Where a painted iron column, 230 mm in diameter, passes through the floor of a coolant tray, an upright collar 362 mm outside and 356 mm inside surrounds it, with its rim 57 mm above the tray floor. The ring-shaped opening between column and collar must be covered so that water-based coolant running down the column or splashing on it ends up outside the collar and not in the machine base below. Nothing moves here, the hall is at 15 to 35 °C, the nearest tray wall is 207 mm from the column's axis, the cover can be slid down from the column's free top, and 40 are needed a year.

A flat ring of 3 mm NBR does this without any fastener. Its bore is 224 mm, 6 mm less than the column, so on a column of just 230 mm it is stretched by about 2.7% and grips the paint all round. An unmachined casting needs that much: a sand-cast diameter of this size can come out up to 3 mm small, and round a column of 227 mm a bore of 228 mm would leave a gap of 0.5 mm that lets coolant through. The bore of 224 mm is still stretched by 1.3% on such a column, and by 4% on one that is 3 mm large. Coolant that runs down the column then meets a closed edge, and the casting needs no machined seat or groove.

The ring lies on the collar's rim. At 380 mm outside it reaches 9 mm past the collar, so coolant drips off clear of the collar's outer face; 17 mm remains to the tray wall, and still about 14 mm where a large column stretches the ring's outer edge outward by 3 mm.

NBR stands up to the water-based coolant and is elastic enough to be pushed down over the full diameter. The ring is laser-cut from sheet: being flat, it needs no mould, which 40 a year would hardly repay.

CAD program (build123d, mm):

```python
"""Column skirt. Grips the column and lies on the tray's collar, over whose rim it sheds the coolant"""

import math
from build123d import *

COLLAR_D = 356
COLUMN_D = 230
COLUMN_SKIRT_D, COLUMN_SKIRT_T, COLUMN_SKIRT_GRIP = COLLAR_D + 24, 3, 6  # its bore is stretched over the column, even one cast 3 small
ADD = Mode.ADD
HOME = Location()


def rect(u0, u1, v0, v1, r=0):
    return [(u0, v0, r), (u1, v0, r), (u1, v1, r), (u0, v1, r)]


def outline(corners):
    """A face through corners (u, v), or (u, v, radius) where they are rounded."""
    points, turns = [Vector(*corner[:2]) for corner in corners], []
    for k, (corner, point) in enumerate(zip(corners, points)):
        radius = corner[2] if len(corner) > 2 else 0
        if radius:
            back, ahead = ((points[(k + step) % len(points)] - point).normalized() for step in (-1, 1))
            half = math.radians(back.get_angle(ahead)) / 2
            leg, rise = radius / math.tan(half), radius / math.sin(half) - radius
            turns.append([point + back * leg, point + (back + ahead).normalized() * rise, point + ahead * leg])
        else:
            turns.append([point])
    return joined_up(turns)


def joined_up(turns):
    """A face whose corners and three-point arcs are joined by straight lines."""
    edges = []
    for turn, following in zip(turns, turns[1:] + turns[:1]):
        if len(turn) == 3:
            edges.append(Edge.make_three_point_arc(*turn))
        if (following[0] - turn[-1]).length > 1e-6:
            edges.append(Edge.make_line(turn[-1], following[0]))
    return Face(Wire(edges))


def turned(profile, mode=ADD, at=HOME, arc=360):
    """Revolves a profile of (radius, z) about z."""
    revolve(at * (Plane.XZ * outline(profile)), Axis.Z.located(at), arc, mode=mode)


inside = COLUMN_D - COLUMN_SKIRT_GRIP
outside = COLUMN_SKIRT_D
length = COLUMN_SKIRT_T

with BuildPart() as part:
    turned(rect(inside / 2, outside / 2, 0, length))

result = part.part
```
